The arm that holds a welding torch tilts on a pivot and is locked by a hand lever. Something between arm and pivot has to provide the grip.
- Pivot: a flat steel face, 50 mm in diameter, with a 15.95 mm stud in its middle. The arm, aluminium and 25.4 mm wide, turns on the stud.
- A 6 mm pin in the arm, 20.5 mm from the centre, stands 5 mm out and runs in a groove in the pivot's face, 6.2 mm wide, 4 mm deep and half a turn long, to end the swing. It must still reach well into that groove.
- The lever clamps the joint with about 5 kN.
- Locked, it must hold 16.4 Nm. Slackened, it must turn smoothly.
- Slip should always happen on the same face.
- Warm, dusty air near welding; 100 a year.

Only the strip under the arm is really squeezed, and where it crosses the groove nothing backs it. On what is left the mean radius is about 14 mm. To hold 16.4 Nm with 5 kN the friction must be at least 16.4/(5,000 × 0.014) = 0.23. Bare metal cannot be trusted for that once it is greasy, so the washer is woven phenolic lining, the grade used in clutches and brakes. At an expected 0.25 it holds 17.5 Nm, a thin margin of 7% that a test must confirm. It is 48 mm in diameter, just inside the pivot's face, with a 16.2 mm bore. A notch 6.2 mm wide, open to the rim, fits round the stop pin. The washer therefore turns with the arm and slips only on the steel. At 1.5 mm thick it leaves 3.5 mm of pin in the groove. The flat shape is routed from sheet, since a laser would char the resin, and needs no further work.

CAD program (FreeCAD, mm):

```python
"""Friction washer. The clamp lever squeezes it between arm and pivot. The stop pin stands in its notch, so it turns with the arm."""

import FreeCAD as App
import Part
from FreeCAD import Vector

TILT_PIN_R = 20.5
TILT_GROOVE_W = 6.2
FRICTION_BORE, FRICTION_D, FRICTION_T = 16.2, 48, 1.5  # the washer between pivot and arm

disc = Part.makeCylinder(FRICTION_D / 2, FRICTION_T)
bore = Part.makeCylinder(FRICTION_BORE / 2, FRICTION_T)

# notch with a round inner end, open at the rim
r = TILT_GROOVE_W / 2
x_out = FRICTION_D / 2 + r
p1 = Vector(TILT_PIN_R, r, 0)
p2 = Vector(TILT_PIN_R, -r, 0)
p3 = Vector(x_out, -r, 0)
p4 = Vector(x_out, r, 0)
notch_wire = Part.Wire([
    Part.Arc(p1, Vector(TILT_PIN_R - r, 0, 0), p2).toShape(),
    Part.LineSegment(p2, p3).toShape(),
    Part.LineSegment(p3, p4).toShape(),
    Part.LineSegment(p4, p1).toShape(),
])
notch = Part.Face(notch_wire).extrude(Vector(0, 0, FRICTION_T))

washer = disc.cut(bore).cut(notch).removeSplitter()

result = washer
Part.show(result)
```
